- Metal socket in a training fetus, one in the rump and one in the crown. A drive pin plugs in to push and turn the fetus, and the student pulls it off.
- Datum: the mouth.
- Drive pin: 16 x 12 mm, corners 3.5 mm, 30 mm long. Its shoulder pushes on the mouth with up to 200 N; its flats turn with 2.3 N m. A sprung ball stands out of one 16 mm wide side, 20 mm from the shoulder.
- Other end: a tenon of the same section, 17.5 mm long, is bonded in, in line with the pin. Its shoulder lies 50 mm below the fetus's surface.
- In the crown, a 5.9 mm lock pin slides on the axis between the two; its 8 mm collar must be stopped 34 mm from the mouth.
- The vinyl shell round it is 4 mm thick and is glued on.
- Worst load: 100 N sideways, 286 mm from the mouth.
- 800 a year.

One design serves rump and crown, so both ends have the same section. The socket is milled upright from aluminium bar, 24 x 20 mm outside, which leaves walls of almost 4 mm.

The drive end is 16.3 x 12.3 mm, loose enough to pull off by hand, and 31 mm deep, so that the pin's shoulder seats before its tip. A 3 mm cross hole at 20 mm catches the sprung ball. Sideways, 100 N gives at most 29 N m, and 26 MPa on the section through that hole. The hole's edge sees up to three times as much, 78 MPa; the bar, 6061-T6, yields at 240 MPa.

The tenon's pocket is 18 mm deep. Its flats line up the parts while the glue sets. A 3 mm web remains between the pockets, with a 6.6 mm hole: the lock pin passes, and its collar stops.

A 2 mm flange, 28 x 24 mm, rests on the vinyl. The push goes into the shell's edge as well as the glue, and the 52 mm length puts the tenon's shoulder at 50.

CAD program (CadQuery, mm):

```python
"""Fetal socket."""

import cadquery as cq

CLEAR = {2: 2.4, 3: 3.4, 4: 4.5, 5: 5.5, 6: 6.6, 8: 9, 10: 11}  # ISO 273
PIN_L = 30
POCKET = (16.3, 12.3, 3.3)
DETENT_X = 20
DETENT_D = 4
ADAPTER = (24, 20, 3.5)
SOCKET_L = 52
SOCKET_RIM = 2
TENON_SEAT = 18
LOCK_D = 6


def rounded(width, height, radius):
    """The outline of a rounded window."""
    return cq.Sketch().rect(width, height).vertices().fillet(radius)


SOCKET_FLANGE = tuple(v + 2 * SOCKET_RIM for v in ADAPTER[:2]) + (ADAPTER[2] + SOCKET_RIM,)

flange = cq.Workplane("XY").placeSketch(rounded(*SOCKET_FLANGE)).extrude(SOCKET_RIM)
pin_pocket = cq.Workplane("XY").placeSketch(rounded(*POCKET)).extrude(PIN_L + 1)
tenon_pocket = (
    cq.Workplane("XY", origin=(0, 0, SOCKET_L - TENON_SEAT))
    .placeSketch(rounded(*POCKET))
    .extrude(TENON_SEAT)
)
detent_hole = (
    cq.Workplane("XZ", origin=(0, 0, DETENT_X))
    .circle((DETENT_D - 1) / 2)
    .extrude(ADAPTER[1] / 2, both=True)
)
lock_way = (
    cq.Workplane("XY", origin=(0, 0, PIN_L))
    .circle(CLEAR[LOCK_D] / 2)
    .extrude(SOCKET_L - TENON_SEAT - PIN_L)
)

socket = (
    cq.Workplane("XY")
    .placeSketch(rounded(*ADAPTER))
    .extrude(SOCKET_L)
    .union(flange)
    .cut(pin_pocket)
    .cut(tenon_pocket)
    .cut(detent_hole)
    .cut(lock_way)
)

result = socket
```
